- Front half of a carrying handle, clamped to a matching back half through a 4 mm cloth flap.
- Datum: handle centre on the flap's middle plane; x toward the free edge, z forward.
- Back-half bosses, 5 mm diameter, end at z = 2.8: (0, ±105), (-17.5, ±66.5), (19, ±66.5), (-20.25, 0), (23, 0). Each takes a 2.2 x 9.5 mm screw from the front, head 4.2 x 1.8 mm.
- The flap's faces lie at z = ±2 and should be squeezed slightly.
- Hand opening: at least 115 x 28 mm, long in y.
- Room: x from -41 to +34, y within ±121 (eyelets), z up to 10.
- Pull: 50 N toward +x on the outer bar, shared with the back half.
- Full sun, -20 to +65 °C.
- 20,000 a year; moulds without slides.

Sunlight and the yearly number point to injection-moulded ASA. The half is a shell, 226 mm long and up to 54.5 mm wide, open toward the flap, with 2 mm walls and 1.2 mm ribs. Its rim sits at z = 1.8, so it presses 0.2 mm into the cloth, and its face is at z = 9.

The hand slot is 130 x 32 mm. That leaves an outer bar 14 mm wide. With 25 N on this half, its 2 mm face alone sees (25 x 130 / 4) / (2 x 14² / 6) = 12 MPa, well under ASA's yield of about 40 MPa at room temperature, and half of the 25 MPa or so that is left at 65 °C.

Sockets 1 mm deep, with 0.3 mm of play all round, locate the back half's bosses. The screw heads sit in 4.8 mm wells, 4 mm deep, over 2.2 mm of plastic. Behind the slot the bar is only 8.5 mm wide, so it is solid round its screw. Everything draws along z, with 1 degree of draft on the walls.

CAD program (FreeCAD, mm):

```python
"""Handle front."""

import math

import FreeCAD as App
import Part
from FreeCAD import Vector

BACKING_T, EVA_T, FILM_T = 1, 0.4, 0.2
CELL_Z = BACKING_T + EVA_T
LAMINATE_T = CELL_Z + EVA_T + FILM_T
CLOTH_T = 0.5
MID_Z = LAMINATE_T / 2
EDGE_R = MID_Z + 2 * CLOTH_T  # half the flap's thickness
WALL = 2
DRAFT = 1
RIB_T = 1.2
ROOT_R = 0.4
POCKET_R = 0.8
CLEAR_D = 2.7
BOSS_D = 5
WELL_BOSS_D = 7.4
HANDLE_L = 226
HANDLE_W = 49
HANDLE_H = 9
HANDLE_EDGE_R = 1.5
GRIP_X, GRIP_L, GRIP_ROOT_L, GRIP_BLEND_R = 30, 126, 154, 25
SLOT_L, WELL_D = 130, 4.8
SLOT_W = 32
END_SCREW_Y, SIDE_SCREW_X, SIDE_SCREW_Y, GRIP_SCREW_X = 105, (-17.5, 19), 66.5, 23
INNER_SCREW_X = -(HANDLE_W + SLOT_W) / 4
FREE_SCREWS = [(0, -END_SCREW_Y), (0, END_SCREW_Y)] + [(x, y) for x in SIDE_SCREW_X for y in (-SIDE_SCREW_Y, SIDE_SCREW_Y)]
HANDLE_SCREWS = FREE_SCREWS + [(INNER_SCREW_X, 0), (GRIP_SCREW_X, 0)]
CLAMP_Z = EDGE_R - 0.2  # the rim squeezes the flap's cloth
SPIGOT_Z = CLAMP_Z + 1
SPIGOT_PLAY = 0.3
HANDLE_SEAT_Z = 5
HANDLE_RIB_Y = (-88, -SIDE_SCREW_Y, -44, -22, 0, 22, 44, SIDE_SCREW_Y, 88)
UP = Vector(0, 0, 1)


def drafted(places, z, diameter, height, angle=DRAFT):
    """Bosses, or the pins that core holes: the diameter holds at z and grows over the height, up or down."""
    small, large = diameter / 2, diameter / 2 + abs(height) * math.tan(math.radians(angle))
    axis = Vector(0, 0, 1 if height > 0 else -1)
    return [Part.makeCone(small, large, abs(height), Vector(x, y, z), axis) for x, y in places]


def drafted_prism(face, height, angle=DRAFT):
    """A prism on a face with a smooth outline of lines and arcs; its walls lean inward as they rise."""
    lean = height * math.tan(math.radians(angle))
    walls, rim = [], []
    for edge in face.OuterWire.OrderedEdges:
        first, last = edge.ParameterRange
        middle = (first + last) / 2
        foot = edge.valueAt(first)
        inward = UP.cross(edge.tangentAt(first))
        probe = edge.valueAt(middle) + UP.cross(edge.tangentAt(middle)) * 0.01
        if face.distToShape(Part.Vertex(probe))[0] > 0.005:
            inward = inward * -1
        slant = Part.LineSegment(foot, foot + inward * lean + UP * height).toShape()
        if isinstance(edge.Curve, Part.Circle):
            wall = slant.revolve(edge.Curve.Center, edge.Curve.Axis, math.degrees(last - first))
        else:
            wall = slant.extrude(edge.valueAt(last) - foot)
        wall.fixTolerance(1e-6)
        walls.append(wall)
        rim.append(max(wall.Edges, key=lambda e: e.CenterOfMass.z))
    skin = Part.Compound(walls + [face, Part.Face(Part.Wire(rim))])
    skin.sewShape()
    solid = Part.Solid(skin.Shells[0])
    if solid.Volume < 0:
        solid.reverse()
    return solid


def fillet_top(shape, height, radius):
    edges = [e for e in shape.Edges if e.BoundBox.ZMin > height - 0.01]
    return shape.makeFillet(radius, edges)


def outline_face(points):
    """A face from points in a ring: two for each line, three for each arc."""
    edges = []
    for run in points:
        run = [Vector(x, y, 0) for x, y in run]
        curve = Part.LineSegment(*run) if len(run) == 2 else Part.Arc(*run)
        edges.append(curve.toShape())
    return Part.Face(Part.Wire(edges))


def rect(length, width, x=0, y=0):
    return Part.makePlane(length, width, Vector(x - length / 2, y - width / 2, 0))


def slot_face(width):
    r, straight = width / 2, (SLOT_L - SLOT_W) / 2
    return outline_face([
        [(r, -straight), (r, straight)],
        [(r, straight), (0, straight + r), (-r, straight)],
        [(-r, straight), (-r, -straight)],
        [(-r, -straight), (0, -straight - r), (r, -straight)],
    ])


def handle_outline(inset=0):
    side, straight = HANDLE_W / 2, (HANDLE_L - HANDLE_W) / 2
    root, grip = GRIP_ROOT_L / 2, GRIP_L / 2
    # each blend starts and ends this far from its corner
    lean = math.atan2(GRIP_X - side, root - grip)
    reach = GRIP_BLEND_R * math.tan(lean / 2)
    dx, dy = reach * math.sin(lean), reach * math.cos(lean)
    # the middle of each blend, from its end on the straight side
    mx, my = GRIP_BLEND_R * (1 - math.cos(lean / 2)), GRIP_BLEND_R * math.sin(lean / 2)
    plan = outline_face([
        [(side, -straight), (side, -root - reach)],
        [(side, -root - reach), (side + mx, -root - reach + my), (side + dx, -root + dy)],
        [(side + dx, -root + dy), (GRIP_X - dx, -grip - dy)],
        [(GRIP_X - dx, -grip - dy), (GRIP_X - mx, -grip + reach - my), (GRIP_X, -grip + reach)],
        [(GRIP_X, -grip + reach), (GRIP_X, grip - reach)],
        [(GRIP_X, grip - reach), (GRIP_X - mx, grip - reach + my), (GRIP_X - dx, grip + dy)],
        [(GRIP_X - dx, grip + dy), (side + dx, root - dy)],
        [(side + dx, root - dy), (side + mx, root + reach - my), (side, root + reach)],
        [(side, root + reach), (side, straight)],
        [(side, straight), (0, HANDLE_L / 2), (-side, straight)],
        [(-side, straight), (-side, -straight)],
        [(-side, -straight), (0, -HANDLE_L / 2), (side, -straight)],
    ])
    return plan.makeOffset2D(-inset).Faces[0] if inset else plan


def handle_shell(boss_d):
    """The ribbed shell of either half, open toward the flap; the inner bar is solid round its screw."""
    height = HANDLE_H - CLAMP_Z
    slot = drafted_prism(slot_face(SLOT_W), height, -DRAFT)
    shell = drafted_prism(handle_outline(), height).cut(slot)
    shell = fillet_top(shell, height, HANDLE_EDGE_R)

    bars = [slot_face(SLOT_W + 2 * WALL), rect(RIB_T, HANDLE_L)]
    bars += [rect(2 * GRIP_X, RIB_T, 0, y) for y in HANDLE_RIB_Y]
    bars.append(rect(HANDLE_W / 2, boss_d + RIB_T / 2, -HANDLE_W / 4, 0))
    cells = handle_outline(WALL).cut(bars)

    depth = height - WALL
    pockets = []
    for cell in cells.Faces:
        core = cell.makeOffset2D(-POCKET_R).Faces[0]
        rounded = core.makeOffset2D(POCKET_R).Faces[0]
        pockets.append(fillet_top(drafted_prism(rounded, depth), depth, ROOT_R))
    return shell.cut(pockets).translated(Vector(0, 0, CLAMP_Z))


bosses = drafted(HANDLE_SCREWS, CLAMP_Z, WELL_BOSS_D, HANDLE_H - WALL - CLAMP_Z)
# the seams of the two end bosses lie inside the long rib
for boss in bosses[:2]:
    boss.rotate(boss.CenterOfMass, UP, 90)

half = handle_shell(WELL_BOSS_D).fuse(bosses).removeSplitter()
half = half.cut(drafted(HANDLE_SCREWS, SPIGOT_Z, BOSS_D + 2 * SPIGOT_PLAY, CLAMP_Z - SPIGOT_Z))
half = half.cut(drafted(HANDLE_SCREWS, HANDLE_SEAT_Z, WELL_D, HANDLE_H - HANDLE_SEAT_Z))
half = half.cut([Part.makeCylinder(CLEAR_D / 2, HANDLE_H, Vector(x, y, 0)) for x, y in HANDLE_SCREWS])

result = half.removeSplitter()
Part.show(result)
```
